- Holds meat above the feed tube of a kitchen grinder; the user pushes pieces from it into the tube.
- Datum: the tube's shoulder, 274 mm above the worktop. Above it the tube's end is 14 mm high, tapering from 45.6 to 44.8 mm across, with a 41 mm throat.
- The end's rear side has a V notch, 4.5 mm deep, 2 mm wide at its floor, each flank at 35°.
- A pusher, 38.5 mm across with a 47 mm shoulder, comes down through the tray and stops on it.
- The meat outlet's front is 54 mm ahead of the tube's axis and must stay in view from above.
- The machine tips forward over feet 41 mm behind the tube's axis.
- Load: 1 kg of meat. Whole machine at most 360 mm high.
- Lifts off by hand for washing; food contact (EN 601 if aluminium).
- 100,000 a year.

The load must sit behind the feet, so the pan's middle is 56 mm behind the tube. The pan is 208 × 130 mm; its front edge is 48 mm ahead of the tube and leaves the outlet in view.

Meat in the pan's middle tries to lever the tray off: 10 N × 56 mm on a collar 14 mm deep makes a couple of 40 N. The collar takes that with 0.16 mm of play on the tube's taper. A pointed key drops into the V notch and keeps the tray straight.

The floor falls about 11 mm to the mouth from all sides, where a flat ring takes the pusher's shoulder. The rim is 48 mm above the datum.

It is die cast in aluminium A380 with 1.8 mm walls, parted at the rim, and polished. The flared sides give the draft. A380 has more copper than EN 601 allows, so the alloy must change to a low-copper one before sale.

CAD program (FreeCAD, mm):

```python
"""Tray. Its origin is the feed tube's shoulder."""

import math
import FreeCAD as App
import Part
from FreeCAD import Vector

TUBE_SHOULDER = 111
TUBE_TOP = 125
THROAT_D = (32.5, 41)
TUBE_END_D, TRAY_PLAY, KEY_H, KEY_TIP, KEY_FLARE = (45.6, 44.8), 0.16, 4.5, 2, 35
TRAY, TRAY_AT, TRAY_R, TRAY_RIM, TRAY_WALL = (208, 130), 56, 26, 48, 1.8  # heights from the tube's shoulder
TRAY_FLARE = ((0, 0, 0), (8, 0.6, 8), (14.5, 2.2, 25), (19.5, 6, 50), (22.5, 12, 68))  # depth under the rim, how far the wall has drawn in, its angle
COLLAR_H, COLLAR_D = 14, (49.8, 51.4)


def slope(angle):
    return math.tan(math.radians(angle))


TRAY_FLOOR = COLLAR_H + TRAY_WALL


def rounded(width, height, radius, x, z):
    """A level rectangle with round corners, centred at x and z."""
    dx, dy = width / 2 - radius, height / 2 - radius
    arcs = [
        Part.makeCircle(radius, Vector(x + sx * dx, sy * dy, z), Vector(0, 0, 1), start, start + 90)
        for sx, sy, start in ((1, 1, 0), (-1, 1, 90), (-1, -1, 180), (1, -1, 270))
    ]
    edges = []
    for arc, following in zip(arcs, arcs[1:] + arcs[:1]):
        edges += [arc, Part.makeLine(arc.Vertexes[-1].Point, following.Vertexes[0].Point)]
    return Part.Wire(edges)


def rectangle(width, height, x, z):
    """A level rectangle, centred at x and z."""
    corners = [(-1, -1), (1, -1), (1, 1), (-1, 1), (-1, -1)]
    return Part.makePolygon([Vector(x + sx * width / 2, sy * height / 2, z) for sx, sy in corners])


def turned(*points):
    """A round body about the z axis, from its (radius, z) profile."""
    profile = Part.makePolygon([Vector(r, 0, z) for r, z in points + points[:1]])
    return Part.Face(profile).revolve(Vector(0, 0, 0), Vector(0, 0, 1), 360)


def tray_form(wall):
    """The tray's outside, or its inside: a pan whose floor falls to the collar from all sides."""
    rings = []
    for depth, inset, bend in TRAY_FLARE:
        inset += wall * math.cos(math.radians(bend))
        z = TRAY_RIM - depth + wall * math.sin(math.radians(bend))
        rings.append(rounded(TRAY[0] - 2 * inset, TRAY[1] - 2 * inset, TRAY_R - inset, TRAY_AT, z))
    d = COLLAR_D[1] - 1.5 * wall
    mouth = rounded(d, d, d / 2 - 0.25, 0, COLLAR_H + wall)

    pan = Part.makeLoft(rings, True, False, False, 8)
    floor = Part.makeLoft([rings[-1], mouth], True, True)
    return pan.fuse(floor)


seat = TUBE_TOP - TUBE_SHOULDER + 0.3

collar = turned(
    (0, 0),
    (COLLAR_D[0] / 2, 0),
    (COLLAR_D[1] / 2 - 0.15, COLLAR_H),
    (0, COLLAR_H),
)
bore = turned(
    (0, 0),
    ((TUBE_END_D[0] + TRAY_PLAY) / 2, 0),
    ((TUBE_END_D[1] + TRAY_PLAY) / 2, seat),
    (THROAT_D[1] / 2, seat),
    (THROAT_D[1] / 2, TRAY_FLOOR - 0.6),
    (THROAT_D[1] / 2 + 0.6, TRAY_FLOOR),
    (0, TRAY_FLOOR),
)
# a pointed key
key_x = TUBE_END_D[1] / 2 + 0.2
key = Part.makeLoft(
    [
        rectangle(3.2, KEY_TIP, key_x, seat - KEY_H),
        rectangle(3.8, KEY_TIP + 2 * KEY_H * slope(KEY_FLARE), key_x, seat),
    ],
    True,
)

result = tray_form(0).fuse(collar).cut(tray_form(TRAY_WALL)).cut(bore).fuse(key)
Part.show(result)
```
